- Datum: centre of a varistor's rear face; x points through the varistor toward its front.
- The part takes current from this face and leads it round the varistor's edge to a plug blade.
- Varistor: 34 x 34 x 4.5 mm, silvered for soldering. The front electrode is 30 x 30 mm and live.
- A plastic wall stands from x = 5.0 to 6.2; a slot can be cut in it to suit.
- Blade: beyond the wall, from x = 6.2 to 11.2. Its soldering face is at y = -18.9, looking toward the varistor, and its top edge at z = 3.5.
- Resin fills the space round the varistor, to x = -1.8.
- Surge: 50 kA (8/20), about 35,000 A²s.
- 400,000 a year.

A separate lead would add a joint in the surge path, so plate and tail are one stamping in 0.5 mm copper ETP, tinned.

The plate is 30 x 30 mm with rounded corners and leaves a 2 mm rim on the varistor, except where the tail crosses it. Behind the plate, 1.3 mm of resin still covers the copper.

From the plate's edge a 9 mm wide tail makes a single right-angle bend, with an inner radius of one thickness. It runs forward past the varistor with 1.4 mm between them for resin, and 3.4 mm from the front electrode's edge. Then it passes the wall and lies flat on the blade. The lap is 5 x 9 mm, ten times the tail's own 4.5 mm² section.

In a 50 kA pulse those 4.5 mm² warm by only about 9 K.

The model, in FreeCAD:

```python
"""Tail electrode. The brief's datum lies at (-5, 1.4, 43.5) here; the axes point the same way."""

import math

import FreeCAD as App
import Part
from FreeCAD import Vector

WEB = 1.2
EARTH_Y = -18
BLADE_T = 1
STEM_W = 5
DISC_T = 4.5
DISC_Y = 1.4
DISC_Z = 43.5
PLATE, PLATE_T, PLATE_R = 30, 0.5, 2
TAB_Z = 42.5
BACK_X, TAIL_Y = -DISC_T - 1.5 * PLATE_T, EARTH_Y + (BLADE_T + PLATE_T) / 2
TAIL_PATH = [(BACK_X, DISC_Y + PLATE / 2), (BACK_X, TAIL_Y), (WEB + STEM_W, TAIL_Y)]
STRIP_W = 9


def bent(path, thickness, radius, width, z):
    """A strip along its centre line, with that inner radius at the bend."""
    (_, y_end), (x, y), (x_end, _) = path
    h = thickness / 2
    z0 = z - width / 2
    outer = radius + thickness
    cx, cy = x - h + outer, y - h + outer
    d = math.sqrt(0.5)

    p1 = Vector(x - h, y_end, z0)
    p2 = Vector(x - h, cy, z0)
    p3 = Vector(cx, y - h, z0)
    p4 = Vector(x_end, y - h, z0)
    p5 = Vector(x_end, y + h, z0)
    p6 = Vector(cx, y + h, z0)
    p7 = Vector(x + h, cy, z0)
    p8 = Vector(x + h, y_end, z0)
    outer_mid = Vector(cx - outer * d, cy - outer * d, z0)
    inner_mid = Vector(cx - radius * d, cy - radius * d, z0)

    outline = Part.Wire([
        Part.LineSegment(p1, p2).toShape(),
        Part.Arc(p2, outer_mid, p3).toShape(),
        Part.LineSegment(p3, p4).toShape(),
        Part.LineSegment(p4, p5).toShape(),
        Part.LineSegment(p5, p6).toShape(),
        Part.Arc(p6, inner_mid, p7).toShape(),
        Part.LineSegment(p7, p8).toShape(),
        Part.LineSegment(p8, p1).toShape(),
    ])
    return Part.Face(outline).extrude(Vector(0, 0, width))


def plate(size, x0, x1):
    square = Part.makeBox(x1 - x0, size, size,
                          Vector(x0, DISC_Y - size / 2, DISC_Z - size / 2))
    corners = [e for e in square.Edges if abs(e.Length - (x1 - x0)) < 1e-6]
    return square.makeFillet(PLATE_R, corners)


electrode = plate(PLATE, BACK_X - PLATE_T / 2, BACK_X + PLATE_T / 2)
electrode = electrode.fuse(bent(TAIL_PATH, PLATE_T, PLATE_T, STRIP_W, TAB_Z))

result = electrode.removeSplitter()
Part.show(result)
```
